- Inside a drone's wing, this piece ties the outer end of the joint's socket to the wing's spar and to both skins.
- Datum: the socket's axis, seen along the span.
- Socket: 35 mm square tube. It ends level with the outboard side of the space kept for this piece, which is 12 mm long between foam cores.
- Spar: 20 mm square tube that runs through, its centre 27.7 mm aft and 2.5 mm lower. It is bonded to the socket's rear wall along all the socket's 260 mm.
- The skins' inner faces lie 20 to 21 mm above the axis and 21 to 23 mm below.
- Fore and aft, the foam leaves room from 31 mm ahead to 47 mm behind.
- At 3 g the spar pushes up here with about 820 N, which must reach the socket.
- 120 a year, assembled with adhesive.

The piece is a short slice of rib with two tubes through it. Laser-cut birch plywood bonds to aluminium, foam and skin alike, and costs no tooling.

The two tubes nearly touch, so I don't try to keep wood between them. Their openings merge into one stepped hole, with 0.15 mm for adhesive round each tube.

A thickness of 6 mm settles the bearing pressure. The spar's 820 N on 20 × 6 mm is 6.8 MPa, and on the socket's 35 × 6 mm it is 3.9 MPa. Birch plywood takes both on edge.

The outline follows the skins 0.15 mm inside them, so both can be bonded to it. That leaves about 2.6 mm of wood over the socket, the thinnest place, and 4 to 5 mm under it. The ends are stouter, with 12 mm ahead of the socket and 8 mm behind the spar, but the way through the wood to the socket's top and underside crosses those strips. Where the tubes meet they are 3.2 and 4.3 mm high, and 820 N on 7.5 × 6 mm is 18 MPa in shear, about twice what birch plywood takes. The wood is also glued to the socket's rear wall, 10 mm high above the spar and 5 mm below it, but 820 N on 15 × 6 mm is 9 MPa, which leaves that way no reserve.

So the adhesive between the tubes must carry the load, and that bond mustn't be left out. Even on its outer 40 mm alone, 820 N on 20 × 40 mm is 1 MPa, and structural epoxy holds over 10 MPa in shear on well-prepared aluminium. The collar helps to keep the tubes from peeling apart.

The part in CadQuery (millimetres):

```python
"""Spar collar."""

import math
import cadquery as cq

UPPER, LOWER = 1, -1
FIT = 0.15  # bond line round a rib, frame or tube
PLY = 6
WING_NOSE, NOSE_SWEEP, WING_TAIL, TAIL_SWEEP = 594, 3.6, 1040, 4
WING_FOIL, EDGE = (0.14, 0.02), 1.6  # thickness and camber; thickness of the trailing edge
WING_WALL = 1.0
SPAR_X = 755
SPAR_Z = 7
SPAR = 35
OUTER_SPAR = 20
OUTER_SPAR_Z = 4.5
OUTER_SPAR_X = SPAR_X + SPAR / 2 + FIT + OUTER_SPAR / 2
COLLAR_Y = 920


def tan(angle):
    return math.tan(math.radians(angle))


def ordinate(x, nose, tail, foil, face):
    """Height of a NACA four-digit section at x; face is 1 above and -1 below."""
    (thick, camber), chord = foil, tail - nose
    u = min(max((x - nose) / chord, 0), 1)
    half = 5 * thick * (0.2969 * u ** 0.5 - 0.126 * u - 0.3516 * u ** 2 + 0.2843 * u ** 3 - 0.1036 * u ** 4)
    line = camber * (1 - ((u - 0.4) / (0.4 if u < 0.4 else 0.6)) ** 2)
    return chord * (line + face * half) + face * u * EDGE / 2


def wing_edges(y):
    return WING_NOSE + abs(y) * tan(NOSE_SWEEP), WING_TAIL - abs(y) * tan(TAIL_SWEEP)


def core_height(x, edges, foil, face, depth):
    """Height of a section at x, depth under its outside."""
    slope = ordinate(x + 0.5, *edges, foil, face) - ordinate(x - 0.5, *edges, foil, face)
    return ordinate(x, *edges, foil, face) - face * depth * math.hypot(1, slope)


def core_face(y, foil, face, depth, x0, x1):
    """One side of a section from x0 to x1, as (x, z), depth under its outside."""
    edges = wing_edges(y)
    places = [x0 + (x1 - x0) * (k + k * k / 6) / 36 for k in range(13)]
    return [(x, core_height(x, edges, foil, face, depth)) for x in places]


def spar_holes():
    """The opening for the outer spar and for the socket beside it."""
    outer, socket = (
        cq.Workplane("XY").box(size + 2 * FIT, 2 * PLY, size + 2 * FIT).translate((x, 0, z))
        for x, z, size in ((OUTER_SPAR_X, OUTER_SPAR_Z, OUTER_SPAR), (SPAR_X, SPAR_Z, SPAR))
    )
    return outer.union(socket)


COLLAR_X = (SPAR_X - SPAR / 2 - 12, OUTER_SPAR_X + OUTER_SPAR / 2 + 8)


def make_spar_collar():
    """Ties the socket's outer end to the spar and to both skins. The socket's axis lies at x = 755, z = 7; x runs aft and z up"""
    upper, lower = (
        core_face(COLLAR_Y + PLY / 2, WING_FOIL, face, WING_WALL + FIT, *COLLAR_X) for face in (UPPER, LOWER)
    )
    steps = list(range(len(upper)))
    return (
        cq.Workplane("XZ")
        .spline(upper, parameters=steps)
        .lineTo(*lower[-1])
        .spline(lower[::-1], parameters=steps)
        .close()
        .extrude(PLY / 2, both=True)
        .cut(spar_holes())
    )


result = make_spar_collar()
```
